The plastic covers of a crop-spraying drone are held at six points round their rim, and each point needs a post that stands on the drone's 2 mm bottom plate. Measured from the plate's upper face and the post's axis, a 3.4 mm hole in the plate lies on the axis, and the covers' 3.4 mm hole lies 25 mm up and faces sideways; the inner cover's inside is 7.3 mm from the axis, the outer cover's outside 11.4 mm, and another plate hangs 50 mm up. A careless hand may pull with 50 N at the covers' hole, the covers come off often for service, spray mist gets in, and we need 1,800 posts a year.

The covers pull sideways 25 mm above the plate, so 50 N bends the foot by 1.25 N m. A 7 mm shank with an M3 thread up its middle has a section modulus of 33 mm³, which gives about 38 MPa. That is easy for 6061-T6, and aluminium threads stand repeated service better than plastic ones.

The sideways screw decides the head. An M3 x 10 screw reaches from the covers' outside to 1.4 mm from the axis. In a 7 mm shank it would find only 2 mm of thread. I make the top 14 mm in diameter and 8 mm high, centred on the hole, so the screw gets 5.6 mm of thread and the head still clears the inner cover.

The foot's thread is 9 mm deep and its drilling ends well below the cross hole. Everything but that cross hole is round about one axis, so the post is turned and parted from bar, then cross-tapped in a jig.

The model, in FreeCAD:

```python
"""Canopy post."""

import math
import FreeCAD as App
import Part
from FreeCAD import Vector

PLATE_GAP = 50
POST_THREAD_L = 9
CANOPY_POST_D, CANOPY_POST_HEAD, CANOPY_POST_HEAD_L = 7, 14, 8


def bore(point, way, d, depth):
    return Part.makeCylinder(d / 2, depth, point, way)


def drilled(point, way, d, depth):
    """A blind hole that ends in the drill's point."""
    tip = d / 2 / math.tan(math.radians(59))
    return bore(point - way, way, d, depth + 1).fuse(Part.makeCone(d / 2, 0, tip, point + way * depth, way))


def tapped(point, way, d, pitch, depth):
    """A blind thread, and the drilled hole that runs three pitches further."""
    return bore(point - way, way, d, depth + 1).fuse(drilled(point, way, d - pitch, depth + 3 * pitch)).removeSplitter()


CANOPY_POST_L = (PLATE_GAP + CANOPY_POST_HEAD_L) / 2

post = Part.makeCylinder(CANOPY_POST_D / 2, CANOPY_POST_L)
head = Part.makeCylinder(CANOPY_POST_HEAD / 2, CANOPY_POST_HEAD_L, Vector(0, 0, (PLATE_GAP - CANOPY_POST_HEAD_L) / 2))
post = post.fuse(head).removeSplitter()
post = post.cut(tapped(Vector(0, 0, 0), Vector(0, 0, 1), 3, 0.5, POST_THREAD_L))
post = post.cut(bore(Vector(-10, 0, PLATE_GAP / 2), Vector(1, 0, 0), 3, 20))

result = post.removeSplitter()
Part.show(result)
```
